This panel is the fixed front of a fuel analyser, behind its glass door. It frames the test chamber and covers the drive below. Positions are x from the middle and z from the bench, in mm.

- Corner posts hold its sides in grooves 2.6 wide, from x ±246 to ±251. The floor plate's top is at z 15, the upper rail's underside at z 417.
- Chamber: walls at x ±237, ceiling at z 316. The door's window shows x ±211, z 148 to 303.
- A drip pan passes through, within x ±227 and z 138.5 to 152. A bead of sealant under it, 4 high, joins it to the panel's back.
- The ceiling's flange has M4 threads at x 0 and ±180, z 330.
- Door catch, M4, at (230, 214.5); it pulls with about 25 N.
- M8 door switch at (203, 100); M16 lamp at (203, 360).
- M4 earth stud at (214, 56).
- Service needs hands in below the pan, at least 320 × 80, through a removable cover.
- Solvent vapour; 50 a year.

All the features lie in one plane and the loads are small, so a flat laser-cut sheet does it: 2 mm 5052 aluminium, powder-coated black to keep reflections out of the view. The earth point is masked.

The sheet is 501 × 401 mm. It enters each post's groove by 4.5 mm, with 0.5 mm to spare at either side. Floor plate and rail are 402 mm apart. A sheet of that full height would have no room there for its coat, about 0.1 mm on each edge, or for tolerances, so its upper edge stops 1 mm under the rail, at z 416.

The chamber opening is 444 mm wide and ends at z 310, so its edge stays outside the door's window. At the bottom it widens to 458 mm, between z 137.5 and 153, to let the pan's rim through. Stopping at x 222 above that leaves a strip for the catch's hole at x 230. The opening's lower edge lies 1 mm below the pan's underside, since level with it there would be no gap for coat and tolerances. The sealant behind closes the gap, and still has 3 mm of the panel's back to hold on to.

The service opening is 360 × 90 mm, centred at z 77. That leaves a 15.5 mm bar under the chamber opening. Four clinch nuts round it take the cover's screws, since 2 mm of aluminium is too thin for a lasting M4 thread.

The model, in FreeCAD:

```python
"""Front panel."""

import math

import FreeCAD as App
import Part
from FreeCAD import Vector

CLEAR = {3: 3.4, 4: 4.5, 5: 5.5, 6: 6.6}  # ISO 273 medium
CLINCH = {3: (4.2, 6.3, 1.5), 4: (5.4, 7.9, 2)}  # self-clinching nuts: hole, across, high
CLINCH_HOLE = CLINCH[4][0]
THICK, THIN = 2, 1.5  # sheet; the inside radius of a bend equals the thickness
SIDES = (1, -1)
POST_X = 246
FOOT_H = 5
RAIL_T = 8
BASE_Z = FOOT_H + RAIL_T
POST_Z, POST_TOP = BASE_Z + THICK, 425
GROOVE = 5
BASE_SCREW_X = 251
DOOR_Z = 214.5
PULL_X = 224
STRIKE_OFF = 6
LAMP_X = 203
LAMP_Z = 360
LAMP_HOLE = 16
FRONT_X = POST_X + GROOVE - 0.5
FRONT_TOP = POST_TOP - RAIL_T  # underside of the upper rail
EDGE_GAP = 1  # for coat and tolerances, under the upper rail and under the pan
OPENING_X, OPENING_TOP, PAN_OPENING_X = 222, 310, 229
HATCH = (360, 90, 6)
HATCH_Z = 77
HATCH_SCREWS = (374, 76)
WALL_X = 237
CHAMBER_Z = 140
CEILING_Z = 316
SCREW_IN = BASE_SCREW_X - WALL_X  # from a flange's outer face to its screws
BULKHEAD_SCREW_X = (-180, 0, 180)
PAN_RIM = 12
REED_Z = 100
FRONT_EARTH_AT = (214, 56)
BACK = Vector(0, 1, 0)


def slab(x0, x1, y0, y1, z0, z1):
    return Part.makeBox(x1 - x0, y1 - y0, z1 - z0, Vector(x0, y0, z0))


def drill(shape, spots, way, d, depth):
    """Holes from the spots along way."""
    return shape.cut([Part.makeCylinder(d / 2, depth, p, way) for p in spots])


def outline(corners):
    """An upright face through corners (x, z, radius)."""
    points = [Vector(x, 0, z) for x, z, r in corners]
    arcs = []
    for i, (x, z, r) in enumerate(corners):
        p = points[i]
        a = (points[i - 1] - p).normalize()
        b = (points[(i + 1) % len(points)] - p).normalize()
        half = a.getAngle(b) / 2
        run = r / math.tan(half)
        middle = p + (a + b).normalize() * (r / math.sin(half) - r)
        arcs.append((p + a * run, middle, p + b * run))
    edges = []
    for i, arc in enumerate(arcs):
        edges.append(Part.LineSegment(arcs[i - 1][2], arc[0]).toShape())
        edges.append(Part.Arc(*arc).toShape())
    return Part.Face(Part.Wire(edges))


def both_halves(corners):
    return [*corners, *[(-c[0], *c[1:]) for c in reversed(corners)]]


CATCH_AT, REED_AT = (PULL_X + STRIKE_OFF, DOOR_Z), (LAMP_X, REED_Z)
FRONT_SCREWS = [(x, CEILING_Z + SCREW_IN) for x in BULKHEAD_SCREW_X]
HATCH_SCREW_SPOTS = [(a * HATCH_SCREWS[0] / 2, HATCH_Z + b * HATCH_SCREWS[1] / 2) for a in SIDES for b in SIDES]


def upright(spots, y=0):
    return [Vector(x, y, z) for x, z in spots]


over_pan = CHAMBER_Z + PAN_RIM + 1
opening = [(PAN_OPENING_X, CHAMBER_Z - THIN - EDGE_GAP, 1), (PAN_OPENING_X, over_pan, 1), (OPENING_X, over_pan, 1), (OPENING_X, OPENING_TOP, 5)]
width, height, radius = HATCH
hatch = [(width / 2, HATCH_Z - height / 2, radius), (width / 2, HATCH_Z + height / 2, radius)]

panel = slab(-FRONT_X, FRONT_X, 0, THICK, POST_Z, FRONT_TOP - EDGE_GAP)
panel = panel.cut(outline(both_halves(opening)).extrude(BACK * THICK))
panel = panel.cut(outline(both_halves(hatch)).extrude(BACK * THICK))
panel = drill(panel, upright(HATCH_SCREW_SPOTS), BACK, CLINCH_HOLE, THICK)
panel = drill(panel, upright([FRONT_EARTH_AT]), BACK, 4, THICK)
panel = drill(panel, upright([*FRONT_SCREWS, CATCH_AT]), BACK, CLEAR[4], THICK)
panel = drill(panel, upright([REED_AT]), BACK, 8.3, THICK)
panel = drill(panel, upright([(LAMP_X, LAMP_Z)]), BACK, LAMP_HOLE + 0.3, THICK)

result = panel
Part.show(result)
```
